- Two of these carry the rear of a laboratory incubator. It stands on them in use and rolls on them when it is tipped back.
- Datum: the axle's centre, 20 mm above the floor.
- Axle: fixed steel pin of 7.9 mm diameter; the roller turns directly on it.
- Fork: inner faces 46 mm apart; its top is 31 mm above the datum.
- Load: 740 N per roller with the whole loaded cabinet on the pair: (110 x 9.81 + 400) / 2.
- Motion: short moves at walking pace, a few times a year; long standing between them.
- Floors are hard and must not be scratched. They are washed, and nobody will grease the axle.
- 800 a year.

An ungreased roller on a steel pin, on floors that mustn't be scratched, suits PA6: it runs dry on steel, doesn't rust and is softer than tile.

The diameter follows from the axle's height: 2 x 20 = 40 mm. The length of 45.4 mm nearly fills the fork and leaves 0.6 mm of end play. Using the full width keeps the pressure low: 740 / (7.9 x 45.4) = 2.1 MPa on the pin, and 740 / 45.4 = 16 N per millimetre on the floor. The 8.2 mm bore has 0.3 mm of play on the axle, so the roller stays free.

It is turned from bar and bored through. A mould would have to be paid for by 800 pieces a year, and a solid wall of 16 mm would sink as it cooled. One rim has a 0.5 mm chamfer.

CAD program (CadQuery, mm):

```python
"""Roller, drawn on end: the axle, level in use, lies along Z, and its centre is the origin."""

import cadquery as cq

ROLLER_D = 40

outside = [(ROLLER_D / 2 - 0.5, -22.7), (ROLLER_D / 2, -22.2), (ROLLER_D / 2, 22.7)]
bore = 8.2

result = (
    cq.Workplane("XZ")
    .polyline([(bore / 2, outside[0][1]), *outside, (bore / 2, outside[-1][1])])
    .close()
    .revolve(360, (0, 0, 0), (0, 1, 0))
)
```
